The two halves of a mower twist on a tube, and this piece stops the tube from pulling out of its bushes. Datum: the outer face of the end bush's flange, on the tube's axis, mm.
- Tube: aluminium, 31.84 outside, 22 bore. It projects 13 past the datum, the last 1 chamfered, and may be drilled or tapped there.
- A 13 mm bundle of cables runs through the middle of the bore; nothing may stand into it.
- Bush flange: acetal, 40 across. The tube needs about 0.4 of end play and turns ±10°.
- Axial pull: 240 N, which is a hanging front half of 7 kg with a shock factor of 3.5.
- Housing floor: 29 below the axis. Tools reach it from above.
- It must come off for service. 3,000 a year, inside a sealed body.

With a 240 N pull and a dry place, a plain aluminium ring will do, turned and bored from tube. The bore is 32 mm, so it slides over the 31.84 mm journal by hand. At 12 mm long it uses the projecting tube and leaves the 0.4 mm of play.

One M5 screw from above holds it. It passes a 5.5 mm cross hole in the collar and threads into the tube's wall, 4.9 mm thick. In shear on about 14 mm² the pull makes 17 MPa.

The outside diameter follows from that screw. At 46 mm the head sits 23 mm from the axis, so a 12 mm screw ends at radius 11, flush with the bore and clear of the cables. It also leaves 6 mm above the floor.

The face covers the whole bush flange, at about 0.5 MPa. All outer edges have 0.5 mm chamfers.

CAD program (CadQuery, mm):

```python
"""Pivot collar. The origin is on the tube's axis, at the face away from the bush; z runs toward the bush, whose flange lies at z = 12.4, and y points up."""

import cadquery as cq

CLEAR = {3: 3.4, 4: 4.5, 5: 5.5, 6: 6.6}
TUBE_D = 32
COLLAR_L = 12
COLLAR_R = 23

collar = (
    cq.Workplane("XY")
    .circle(COLLAR_R)
    .extrude(COLLAR_L)
    .faces("<Z or >Z")
    .edges()
    .chamfer(0.5)
    .faces(">Z")
    .workplane()
    .hole(TUBE_D)
)

screw_hole = (
    cq.Workplane("XZ", origin=(0, 0, COLLAR_L / 2))
    .circle(CLEAR[5] / 2)
    .extrude(-TUBE_D)
)

result = collar.cut(screw_hole)
```
